- Datum: middle of the joint's face; x outward along the arm, z up. The part joins a drone's folding outer arm to the hub-side half.
- Arm tube: 30 ±0.1 mm outside, starting at x = 5.
- Pivot: upright at y = -25, with two bushes 8 mm outside. Their 12 x 1 mm flanges must face outward at z = ±11.
- Stowed, after 115° of turn, it stops against the other half's flank, 6.5 mm from the pivot's axis.
- Clamp screw: M6, along x at y = 3, z = -30.5; its tip reaches x = 9.
- A hook 7.8 mm thick catches a 5 mm upright pin at x = 7, y = 25.
- A plug needing a 20.3 mm circle passes through the middle.
- Load: 133 N upward, 397 mm out; clamp force 3 kN.
- Outdoors; the screw is used at every flight.
- 1,200 a year.

The joint carries 133 N x 397 mm = 53 N m. It pivots on the face's top edge at z = 18, so the clamp screw has a lever of 48.5 mm and sees 1.1 kN, well under its 3 kN.

I mill it from 6061-T6 bar: the socket, eye and lugs then come out as one piece. A 14 mm wide lug under the head takes the screw. A wire insert lines its thread, because bare aluminium would wear with daily use.

The tube sits in a 30.2 mm bore for 32 mm. It is bonded, pinched by an M3 screw across a 1 mm slit, and kept from turning by another M3 screw through its wall. The cable way is 22 mm, with a rounded mouth at the face.

The eye is 20 mm high, which puts the bush flanges at ±11 mm. A heel beside it meets the other half at 115°, so the stop needs no extra part. Two lugs with an 8.2 mm gap hold the catch pin at both ends.

The model, in FreeCAD:

```python
"""Hinge tongue: the outer arm's half of the fold. The hub's half is the fork.
A wire insert lines the thread of the draw screw, which clamps the two together."""

import math
import FreeCAD as App
import Part
from FreeCAD import Vector

PIVOT_Y = 25                # the fold's pin stands this far beside the tube
FOLD = 115                  # stowed to straight
M3_CLEAR = 3.4
TUBE_D = 30
TUBE_STOP = 5
TUBE_SEAT = TUBE_D + 0.2
SOCKET_R, SOCKET_FLAT = 18.5, 18
TONGUE_L = 37
HEAD_L = 16
HEAD_ROUND = 8
WAY_D, WAY_ROUND = 22, 2    # cable way through the fold, with rounded mouths
EAR_Y, EAR_H, EAR_SCREW_Y, EAR_SPOT = 27, 11, 22.5, 6
TONGUE_SCREWS = (30,)
LOCK_SCREW = 22
SLIT_W = 1
SLIT_SAW = 40
SLIT_Y = 34
TONGUE_SLIT = 30
MILL_R = 4.2                # inside corners, for an 8 mm cutter
PRESS = 0.02                # dowels and bushes sit in holes reamed this much under size
LUG_R = 6
TONGUE_H = 20
HEEL_L = 14
RELIEF = 5
BUSH_D = 8
DRAW_Y, DRAW_Z, DRAW_LUG_W, DRAW_LUG_LOW = 3, -30.5, 14, -37
DRAW_D = 6
CATCH_X, LATCH_Y, LATCH_PIN = 7, 25, 5
LATCH_GAP = 8.2
LATCH_LUG_H = 18


def sin(degrees):
    return math.sin(math.radians(degrees))


def cos(degrees):
    return math.cos(math.radians(degrees))


def polar(r, angle):
    return r * cos(angle), r * sin(angle)


def turned(point, angle):
    x, y = point
    return x * cos(angle) - y * sin(angle), x * sin(angle) + y * cos(angle)


def outline(corners):
    """A face through corners (x, y) or (x, y, radius)."""
    spots, runs, edges = [Vector(c[0], c[1], 0) for c in corners], [], []
    for k, (corner, here) in enumerate(zip(corners, spots)):
        radius = corner[2] if len(corner) > 2 else 0
        if not radius:
            runs.append((here, None, here))
            continue
        back = (spots[k - 1] - here).normalize()
        on = (spots[(k + 1) % len(spots)] - here).normalize()
        half = back.getAngle(on) / 2
        reach = radius / math.tan(half)
        middle = here + (back + on).normalize() * (radius / math.sin(half) - radius)
        runs.append((here + back * reach, middle, here + on * reach))
    for (start, middle, end), following in zip(runs, runs[1:] + runs[:1]):
        if middle is not None:
            edges.append(Part.Arc(start, middle, end).toShape())
        if (following[0] - end).Length > 1e-4:
            edges.append(Part.LineSegment(end, following[0]).toShape())
    return Part.Face(Part.Wire(edges))


def prism(face, low, high):
    return face.translated(Vector(0, 0, low)).extrude(Vector(0, 0, high - low))


def hole(x, y, d, low, high):
    return Part.makeCylinder(d / 2, high - low, Vector(x, y, low))


def socket_section():
    """Across a fold's socket, in y and z: round, with two flats and the ear for the pinch screw."""
    def at(y, z):
        return Vector(HEAD_L, y, z)

    def line(a, b):
        return Part.LineSegment(a, b).toShape()

    def arc(a, b, c):
        return Part.Arc(a, b, c).toShape()

    ear = EAR_H / 2
    flat_angle = math.degrees(math.asin(SOCKET_FLAT / SOCKET_R))
    mill_angle = math.degrees(math.asin((ear + MILL_R) / (SOCKET_R + MILL_R)))
    flat_y = SOCKET_R * cos(flat_angle)
    mill_y, mill_z = polar(SOCKET_R + MILL_R, 180 - mill_angle)
    mid_y, mid_z = polar(MILL_R, -(90 + mill_angle) / 2)
    round_end = at(*polar(SOCKET_R, 180 - mill_angle))
    upper = [
        arc(at(-flat_y, SOCKET_FLAT), at(*polar(SOCKET_R, 180 - (flat_angle + mill_angle) / 2)), round_end),
        arc(round_end, at(mill_y + mid_y, mill_z + mid_z), at(mill_y, ear)),
        line(at(mill_y, ear), at(1 - EAR_Y, ear)),
        arc(at(1 - EAR_Y, ear), at(1 - EAR_Y - cos(45), ear - 1 + sin(45)), at(-EAR_Y, ear - 1)),
    ]
    lower = [e.mirror(Vector(0, 0, 0), Vector(0, 0, 1)) for e in reversed(upper)]
    edges = [
        arc(at(flat_y, -SOCKET_FLAT), at(SOCKET_R, 0), at(flat_y, SOCKET_FLAT)),
        line(at(flat_y, SOCKET_FLAT), at(-flat_y, SOCKET_FLAT)),
        *upper,
        line(at(-EAR_Y, ear - 1), at(-EAR_Y, 1 - ear)),
        *lower,
        line(at(-flat_y, -SOCKET_FLAT), at(flat_y, -SOCKET_FLAT)),
    ]
    return Part.Face(Part.Wire(Part.sortEdges(edges)[0]))


def socket_cuts(length, screws, slit_end):
    """The tube's seat, the cable way, the slit and the screw holes."""
    r, lead, rim = TUBE_SEAT / 2, 0.5, WAY_D / 2 + WAY_ROUND
    bore = outline([(-lead, 0), (-lead, rim), (0, rim), (0, WAY_D / 2, WAY_ROUND), (TUBE_STOP, WAY_D / 2),
                    (TUBE_STOP, r), (length - lead, r), (length, r + lead), (length, 0)])
    cuts = [bore.revolve(Vector(0, 0, 0), Vector(1, 0, 0), 360)]
    saw, near, far = SLIT_SAW / 2, slit_end - SLIT_SAW / 2, 2 * length
    slit = outline([(far, saw - SLIT_Y), (near, saw - SLIT_Y, saw), (near, -SLIT_Y), (far, -SLIT_Y)])
    cuts.append(prism(slit, -SLIT_W / 2, SLIT_W / 2))
    for x in screws:
        cuts.append(hole(x, -EAR_SCREW_Y, EAR_SPOT, EAR_H / 2, SOCKET_FLAT))
        cuts.append(hole(x, -EAR_SCREW_Y, M3_CLEAR, 0, EAR_H / 2))
        cuts.append(hole(x, -EAR_SCREW_Y, 3, -EAR_H / 2, 0))
    cuts.append(hole(LOCK_SCREW, 0, 3, 0, SOCKET_FLAT))
    return cuts


def draw_lug():
    """The draw screw's lug, seen from above."""
    near, far = DRAW_Y - DRAW_LUG_W / 2, DRAW_Y + DRAW_LUG_W / 2
    return outline([(0, near), (0, far), (HEAD_L, far, 1), (HEAD_L, near, 1)])


def latch_lug():
    return outline([(0, SOCKET_R), (1, LATCH_Y + LUG_R, 5), (HEAD_L, LATCH_Y + LUG_R, 5), (HEAD_L, SOCKET_R)])


def tongue_head():
    return outline([(0, SOCKET_R), (0, RELIEF - SOCKET_R), (RELIEF, -SOCKET_R), (HEAD_L, -SOCKET_R), (HEAD_L, SOCKET_R)])


def tongue_plan():
    """The eye round the pin, and the heel that meets the fork when the arm is stowed."""
    r = PIVOT_Y - SOCKET_R
    heel, nose = turned((-HEEL_L, r), FOLD), polar(r / cos((FOLD - 45) / 2), (FOLD + 225) / 2)
    return outline([(0, 0), (0, r / cos(45) - PIVOT_Y, MILL_R), (nose[0], nose[1] - PIVOT_Y, r), (heel[0], heel[1] - PIVOT_Y, 2),
                    (HEAD_L - 2.5, -EAR_Y, MILL_R), (HEAD_L, -EAR_Y), (HEAD_L, 0)])


# the head, rounded on its latch side
head = prism(tongue_head(), -SOCKET_FLAT, SOCKET_FLAT)
latch_edges = [e for e in head.Edges if e.BoundBox.YMin > SOCKET_R - 0.01 and e.BoundBox.XLength > 1]
head = head.makeFillet(HEAD_ROUND, latch_edges)

tongue = head.multiFuse([
    prism(latch_lug(), LATCH_GAP / 2, LATCH_LUG_H / 2),
    prism(latch_lug(), -LATCH_LUG_H / 2, -LATCH_GAP / 2),
    prism(draw_lug(), DRAW_LUG_LOW, -SOCKET_FLAT),
    prism(tongue_plan(), -TONGUE_H / 2, TONGUE_H / 2),
    socket_section().extrude(Vector(TONGUE_L - HEAD_L, 0, 0)),
]).removeSplitter()

cuts = [
    hole(CATCH_X, LATCH_Y, LATCH_PIN - PRESS, -LATCH_LUG_H / 2, LATCH_LUG_H / 2),
    Part.makeCylinder(DRAW_D / 2, 2 * HEAD_L, Vector(-HEAD_L, DRAW_Y, DRAW_Z), Vector(1, 0, 0)),
    hole(0, -PIVOT_Y, BUSH_D - PRESS, -TONGUE_H / 2, TONGUE_H / 2),
]
for tool in cuts + socket_cuts(TONGUE_L, TONGUE_SCREWS, TONGUE_SLIT):
    tongue = tongue.cut(tool)

result = tongue
Part.show(result)
```
